Three roller pumps in a slide stainer share one lift-out deck. Datum: x from the machine's middle, y forward from the deck's rear edge.

- Side walls stand 434 apart. The deck rests on a wall top, y 0 to 10, with 3.3 mm pilots at y 5, x -189, -49, 25, 203, and on a ledge, y 86 to 89, with a wall in front of it from y 89.
- Motors hang below at y 43, x -107, -32, 43: boss 12 x 2.5 high, M3 threads 31 apart along x. The rotors pass 0.6 above the deck.
- From each motor axis: a press-in pivot, shank 4.2, at (12, 36); a spring post, shank 4.04, at (-26, -27); an arm's 3 mm pin, passing down through the deck at (26, -27). It swings 8° outward about the pivot, and the deck stops it both ways.
- More posts at (±205, 22); an M3 screw for a level at (179, 47).

Springs pull up to 16 N, 9 below the deck. Stain splashes. 400 yearly.

With rotors passing 0.6 mm above, nothing may stand proud. That sets the thickness: in 3 mm plate the 2.5 mm motor boss stays below the surface, while in 2 mm it would stand 0.5 proud. The motor screws are countersunk for the same reason; the four fixing screws are countersunk too.

I laser-cut the deck from flat 5052-H32 aluminium, then drill and countersink it. It measures 433 x 88.7, so it drops between the walls with 0.5 mm at each side and 0.3 in front. The boss holes are 12.3.

Each arm pin sits 64.5 mm from its pivot, so 8° moves it 9 mm. A straight slot 12 long and 3.6 wide lets the 3 mm pin travel just that far, and its ends are the stops. The true arc bows only 0.16 mm, which the slot's play absorbs.

Post holes are 4.0 and pivot holes 4.2, for pressing in. The posts' 4.04 shanks have only 0.04 to grip by, and a drill's usual oversize can swallow that, so I drill their five holes 3.8 and ream them 4 H7, 4.000 to 4.012, which leaves at least 0.028. The pivots' 4.2 shanks have no interference and need none: they are self-clinching standoffs, whose heads are pressed flush into the deck's underside and lock in the aluminium they displace. I gauge their holes to the maker's limit, usually +0.08. Two further 4 mm holes lie at y 78.

The part in CadQuery (millimetres):

```python
"""Deck. Its rear edge, the brief's y 0, is at y 93 here; its top is z 0."""

from math import atan2, cos, degrees, hypot, radians, sin
import cadquery as cq

INNER = 217
WELL_Y, WELL_T = 93, 10
BULK_Y = 182
CLEAR = {2.9: 3.4, 3: 3.4, 3.5: 4, 4: 4.5, 4.2: 4.8}
DECK_T = 3
DECK_SCREWS = [(x, WELL_Y + WELL_T / 2) for x in (-189, -49, 25, 203)]
DECK_HOLE_X, DECK_HOLE_Y = 205, (115, 171)
LEVEL_AT = (179, 140)
PUMP_X, PUMP_Y = [-107 + 75 * k for k in range(3)], 136
ARM_OPEN = 8
ARM_PIVOT, ARM_PIN, POST_AT = (12, 36), (26, -27), (-26, -27)
MOTOR_BOSS = 12
MOTOR_HOLES = 31
MOTOR_SCREWS = [(MOTOR_HOLES / 2, 0), (-MOTOR_HOLES / 2, 0)]
POSTS = [*[(x + POST_AT[0], PUMP_Y + POST_AT[1]) for x in PUMP_X], (-DECK_HOLE_X, DECK_HOLE_Y[0]), (DECK_HOLE_X, DECK_HOLE_Y[0])]


def swung(point, about, angle):
    x, y = point[0] - about[0], point[1] - about[1]
    c, s = cos(radians(angle)), sin(radians(angle))
    return about[0] + x * c - y * s, about[1] + x * s + y * c


def arm_pin_open():
    return swung(ARM_PIN, ARM_PIVOT, ARM_OPEN)


def at_pumps(x, y):
    """The same place on every pump."""
    return [(px + x, PUMP_Y + y) for px in PUMP_X]


y0, y1 = WELL_Y, BULK_Y - 0.3
deck = (
    cq.Workplane("XY")
    .moveTo(0, (y0 + y1) / 2)
    .rect(2 * INNER - 1, y1 - y0)
    .extrude(-DECK_T)
)
deck = deck.pushPoints(at_pumps(0, 0)).hole(MOTOR_BOSS + 0.3)
deck = deck.pushPoints([LEVEL_AT]).hole(CLEAR[3])
deck = deck.pushPoints(at_pumps(*ARM_PIVOT)).hole(4.2)
deck = deck.pushPoints(POSTS + [(x, DECK_HOLE_Y[1]) for x in (-DECK_HOLE_X, DECK_HOLE_X)]).hole(4)

# the slot's ends stop the arm
pin_open = arm_pin_open()
stroke = (pin_open[0] - ARM_PIN[0], pin_open[1] - ARM_PIN[1])
deck = (
    deck.pushPoints(at_pumps(ARM_PIN[0] + stroke[0] / 2, ARM_PIN[1] + stroke[1] / 2))
    .slot2D(hypot(*stroke) + 3, 3.6, degrees(atan2(stroke[1], stroke[0])))
    .cutBlind(-DECK_T)
)

deck = deck.pushPoints([p for s in MOTOR_SCREWS for p in at_pumps(*s)]).cskHole(CLEAR[3], 6.8, 90)
deck = deck.pushPoints(DECK_SCREWS).cskHole(4.5, 8.2, 90)

result = deck
```
